- Job: the central frame of a six-rotor toy drone. It joins six arms, two legs and the flight board.
- Datum: centre of the aircraft on the arms' centre plane, z up, x to the tail.
- Arms: 8 mm square tube, 0.4 mm wall, at 30°, 90° and every 60° on. Inner ends lie 42 mm out, with a 1.9 mm hole in the lower wall 5 mm from the end.
- Before an arm goes in, its motor plug (5.8 mm thick) must pass through its seat.
- Flight board: four fixings on a 31 mm radius at 60°, 120°, 240° and 300°, seats at z = 8.3.
- Belly shell: inner face at z = -14; bosses at (±39, ±8) reach z = -5.4.
- Leg screws, 2 mm, come up through the belly at (±10, ±31.2) and (±10, ±47.2).
- Camera: its three leads, 2.5 mm apart along x, rise through the frame from a socket in the belly at (26, -25.5).
- Loads: 1.5 N lift per arm at 243 mm; 1.77 N m from one leg in a hard landing.
- 30,000 a year.

The frame must grip six tubes, let plugs through and carry a leg's moment, all at low weight. It is moulded in ABS, and everything draws straight up or down.

Each socket has a floor at its inner end and a bridge on top from 56 to 63 mm, so neither needs a slide. A tongue 4.6 mm wide reaches into the tube and takes the arm's screw. Between tongue and bridge 6.6 mm stays open, enough for the 5.8 mm plug.

The leg screws enter posts that stand on the belly, so the thin shell is only clamped. Two keels, 15 mm high and 1.3 mm thick, thinning to 1.1 mm by draft, run from side to side through those posts: 1.77 N m / 91 mm³ is about 19 MPa.

A ring wall 11 mm high ties the sockets together. The plate is 1.4 mm thick, with windows between the ribs to save weight.

The part in CadQuery (millimetres):

```python
"""Hub frame. Six square sockets on a plate, tied by a ring wall, with posts for the flight board, and two keels that carry the legs' moment from side to side."""

import math
import cadquery as cq

ARM_Z = 145
ARM_ANGLES = (150, 90, 30, -30, -90, -150)  # rotors 1 to 6, clockwise from the nose
ARM = 8
ARM_WALL = 0.4
ARM_START = 42
ARM_HUB_HOLE = 5
DRAFT = 1
PLAY = 0.15  # between a tube and its moulded socket or plug, at the tightest
SMALL_PILOT = 1.3
SCREW_CLEAR = 2.2
SCREW_PILOT = 1.6
BOSS = 4.4
SHOULDER_LENGTH = 3
BUMPER_D = 27
SKID_Y = 99
SKID_Z = BUMPER_D / 2
LEG_SPLAY = 26
ROOT_SCREW_X = 10
ROOT_SCREW_Y = (-11, 5)
BELLY = -15
LEG_REACH = (ARM_Z + BELLY - SKID_Z) / math.cos(math.radians(LEG_SPLAY))
ROOT_Y = SKID_Y - LEG_REACH * math.sin(math.radians(LEG_SPLAY))
WALL = 1
HUB_FLOOR, HUB_PLATE, HUB_WINDOW, HUB_RING = -ARM / 2, 1.4, 34, (45.5, 20.6)  # ring wall: distance from the centre, half length of a side
SOCKET_HALF, SOCKET_BRIDGE, SOCKET_END, LEAD_IN = ARM / 2 + 0.2, 56, 63, 0.5  # an arm's JST XH and PH plugs pass between tongue and bridge
TONGUE = (8.5, 4.6, 0.6)  # it reaches into the arm and takes the screw, under the leads: length, width, top
KEEL, FRAME_SCREWS = 1.3, [(-39, 8), (39, 8)]
BOARD_Z = 9.2
BOARD_THICK = 1.2
BOARD_SCREW_R = 31
BOARD_SCREW_ANGLES = (60, 120, 240, 300)
BOARD_SEAT = BOARD_Z + (BOARD_THICK - SHOULDER_LENGTH) / 2
CAMERA_SOCKET_AT = (26, -25.5)


def lean(height, draft=DRAFT):
    return abs(height) * math.tan(math.radians(draft))


def post(d, root, tip, at=(0, 0), draft=DRAFT):
    """A boss, or the hole of a core pin, along z: d across at its tip, wider at its root."""
    return cq.Solid.makeCone(d / 2 + lean(tip - root, draft), d / 2, abs(tip - root), cq.Vector(*at, root), cq.Vector(0, 0, tip - root))


def frame(x0, x1, y0, y1, z, inset=0):
    """A level rectangle."""
    return cq.Wire.makePolygon(
        [cq.Vector(x0 + inset, y0 + inset, z), cq.Vector(x1 - inset, y0 + inset, z), cq.Vector(x1 - inset, y1 - inset, z), cq.Vector(x0 + inset, y1 - inset, z)],
        close=True,
    )


def pad(x0, x1, y0, y1, root, tip, draft=DRAFT):
    """A block, rib or pocket along z: these sizes at its root, narrower at its tip."""
    return cq.Solid.makeLoft([frame(x0, x1, y0, y1, root), frame(x0, x1, y0, y1, tip, lean(tip - root, draft))], True)


def ring(count, radius, start=0):
    return [(radius * math.cos(a), radius * math.sin(a)) for a in (math.radians(start + k * 360 / count) for k in range(count))]


def pairs(spots):
    """These places and their mirror images across the centre plane."""
    return [(x, s * y) for x, y in spots for s in (-1, 1)]


ROOT_SCREWS = pairs([(x, ROOT_Y + y) for x in (-ROOT_SCREW_X, ROOT_SCREW_X) for y in ROOT_SCREW_Y])
BOARD_SCREWS = [ring(1, BOARD_SCREW_R, a)[0] for a in BOARD_SCREW_ANGLES]
ARM_SCREWS = [ring(1, ARM_START + ARM_HUB_HOLE, a)[0] for a in ARM_ANGLES]


def under_bridge():
    """The outer part of a socket is open below and the inner part above, so that the mould needs no slides."""
    half, bottom, top, slim = SOCKET_HALF, HUB_FLOOR - HUB_PLATE, ARM / 2 + PLAY, lean(ARM + HUB_PLATE, 0.6)
    rows = ((SOCKET_BRIDGE - 0.5, slim, 0), (SOCKET_END - LEAD_IN, 0, 0), (SOCKET_END + 0.2, 0, LEAD_IN))
    wires = [
        cq.Wire.makePolygon(
            [
                cq.Vector(x, -half - flare, bottom),
                cq.Vector(x, half + flare, bottom),
                cq.Vector(x + rake, half + flare - slim, top + flare),
                cq.Vector(x + rake, slim - half - flare, top + flare),
            ],
            close=True,
        )
        for x, rake, flare in rows
    ]
    return cq.Solid.makeLoft(wires, True)


def under_tongue():
    """The window in a socket's floor through which the arm's screw goes in; its top is the tongue's underside, with a lead-in."""
    (length, wide, _), bottom, z = TONGUE, HUB_FLOOR - HUB_PLATE, HUB_FLOOR + ARM_WALL
    end = ARM_START + length
    outline = [(ARM_START, bottom), (end + 0.5, bottom), (end + 0.5, z + 0.75), (end - 1, z), (ARM_START, z)]
    return cq.Workplane("XZ", origin=(0, wide / 2 + 0.2, 0)).polyline(outline).close().extrude(wide + 0.4)


bottom, half, (across, side), (length, wide, crown) = HUB_FLOOR - HUB_PLATE, SOCKET_HALF, HUB_RING, TONGUE
top, belly, reach = ARM / 2 + PLAY + HUB_PLATE, BELLY + WALL, ROOT_Y + ROOT_SCREW_Y[1]

socket = (
    cq.Workplane(obj=pad(ARM_START - 2, SOCKET_END, -half - 1.4, half + 1.4, bottom, top, draft=0.6))
    .cut(pad(ARM_START - 3, SOCKET_BRIDGE, -half, half, top, HUB_FLOOR, draft=0.6))
    .cut(under_bridge())
)
socket = (
    socket.edges("|Y")
    .edges(cq.selectors.NearestToPointSelector((SOCKET_BRIDGE, 0, HUB_FLOOR)))
    .chamfer(LEAD_IN)  # leads the arm onto the floor
    .union(pad(ARM_START - 1.9, ARM_START, -half - 0.5, half + 0.5, HUB_FLOOR, crown, draft=0.6))  # the arm's stop
    .union(pad(ARM_START - 1, ARM_START + length, -wide / 2, wide / 2, HUB_FLOOR, crown, draft=0.6))
    .cut(under_tongue())
)

hub = (
    cq.Workplane("XY", origin=(0, 0, bottom))
    .polyline(ring(6, ARM_START / math.cos(math.radians(30))))
    .close()
    .circle(HUB_WINDOW / 2)
    .extrude(HUB_PLATE)
    .pushPoints([at for at in ROOT_SCREWS if abs(at[1]) > ROOT_Y])
    .circle(BOSS / 2 + 0.6)
    .extrude(HUB_PLATE)
    .pushPoints([CAMERA_SOCKET_AT])
    .circle(4)
    .cutBlind(HUB_PLATE)
    .pushPoints(pairs(FRAME_SCREWS))
    .circle(SCREW_CLEAR / 2)
    .cutBlind(HUB_PLATE)
)
opening = cq.Workplane("XY", origin=(29.5, 0, bottom)).rect(17, 17).extrude(HUB_PLATE).edges("|Z").fillet(3)
for angle in ARM_ANGLES:
    hub = hub.cut(opening.rotate((0, 0, 0), (0, 0, 1), angle))
for angle in ARM_ANGLES:
    hub = hub.union(socket.rotate((0, 0, 0), (0, 0, 1), angle))

# ribs and ring wall
rib = cq.Workplane(obj=pad(HUB_WINDOW / 2 + 1, across, -0.6, 0.6, HUB_FLOOR, HUB_FLOOR + 4))
wall = cq.Workplane(obj=pad(across - 0.65, across + 0.65, -side, side, bottom, top, draft=0.6))
for angle in range(0, 360, 60):
    hub = hub.union(rib.rotate((0, 0, 0), (0, 0, 1), angle))
    hub = hub.union(wall.rotate((0, 0, 0), (0, 0, 1), angle))

# posts and keels stand on the belly
for x in (-ROOT_SCREW_X, ROOT_SCREW_X):
    for z in (belly, 1):
        hub = hub.union(pad(x - KEEL / 2, x + KEEL / 2, -reach, reach, bottom, z, draft=0.55))
for at in ROOT_SCREWS:
    hub = hub.union(post(BOSS, bottom, belly, at))
for at in BOARD_SCREWS:
    hub = hub.union(post(BOSS, HUB_FLOOR, BOARD_SEAT, at))

for at in ARM_SCREWS:
    hub = hub.cut(post(SMALL_PILOT - 0.05, crown, HUB_FLOOR, at, 0.7))
for at in ROOT_SCREWS:
    hub = hub.cut(post(SCREW_PILOT - 0.1, belly, bottom + 0.4, at, 0.7))
for at in BOARD_SCREWS:
    for d, end in ((SMALL_PILOT - 0.1, BOARD_SEAT), (2.2, bottom)):
        hub = hub.cut(post(d, end, 2, at, 0.7))

result = hub
```
